A formed plastic front shell on a delivery robot has to be tied to a steel deck inside it, at one point on each side: 400 pieces a year. The shell's inner face is nearly upright there and curves in plan to a radius of 135 mm. It has two dimples, 2.5 mm across and 0.87 mm deep, side by side 13 mm apart and 8 mm above the deck. The deck has an M4 thread 39 mm inboard of that face, reached only from straight above. Shells vary, so each must be able to shift 0.8 mm any way before it is fixed. Take an outward pull of 100 N on one point.

The piece bridges 39 mm between a curved plastic wall and a vertical screw. It needs a large face for glue at one end and a seat for a screw at the other, and little between them. Printed nylon gives the curved face without a tool.

The pad is 20 mm wide, 16 mm high and 3 mm thick, curved to the shell. Glue over some 320 mm² carries 100 N at about 0.3 MPa. Two pips, 2.2 mm across and 0.86 mm high, drop into the dimples and hold the block in place while the glue sets.

A 4 mm web runs to a 12 mm boss. In an outward pull its 4 × 16 mm section sees under 2 MPa. The boss has a 5.6 mm hole for an M4 screw, which gives the 0.8 mm of shift each way; a flanged head covers the slack. The whole block is 16 mm high and stands flat on the deck, so the screw does not bend it.

The model, in OpenSCAD:

```openscad
// Deck block. The origin is the middle of the glued face, 8 mm above the deck; x runs inboard to the screw, z up.

$fn = 96;

WALL = 3;
BLOCK_W = 20;
BLOCK_H = 16;
BLOCK_BOSS = 12;
INSERT_HOLE = 5.6;
// drilled inside the shells for the two pips of each block; the depth counts from the middle of the block's face
DIMPLE_D = 2.5;
DIMPLE_DEPTH = 0.8;
DIMPLE_PITCH = 13;

lean = -0.3;    // degrees
crown = 0.02;
radius = 135;
reach = 39;

half = BLOCK_H / 2;
deep = reach + BLOCK_BOSS;
shift = half * tan(lean);
steps = 16;     // along the crowned face
eps = 0.01;

// The space inside the shell, with the leaning, crowned face turned about a vertical axis.
module envelope() {
    face = [for (i = [-steps / 2 : steps / 2])
        let (t = 2 * i / steps)
        [radius - crown * t * t - shift * t, half * t]];

    translate([radius, 0, 0])
        rotate([0, 0, 160])
            rotate_extrude(angle = 40, $fn = 720)
                polygon(concat(face, [[radius - deep, half], [radius - deep, -half]]));
}

// a pad, a web and a boss
module body() {
    rotate([0, lean, 0])
        cube([2 * WALL, BLOCK_W, 2 * BLOCK_H], center = true);
    linear_extrude(2 * BLOCK_H, center = true) {
        translate([0, -2])
            square([reach, 4]);
        translate([reach, 0])
            circle(d = BLOCK_BOSS);
    }
}

module pips() {
    rotate([0, lean - 90, 0])
        for (y = [-DIMPLE_PITCH / 2, DIMPLE_PITCH / 2])
            translate([0, y, 0])
                cylinder(r = DIMPLE_D / 2 - 0.15, h = 2 * DIMPLE_DEPTH - 0.2, center = true);
}

difference() {
    union() {
        intersection() {
            envelope();
            body();
        }
        pips();
    }
    translate([reach, 0, -half - eps])
        cylinder(d = INSERT_HOLE, h = BLOCK_H + 2 * eps);
}
```
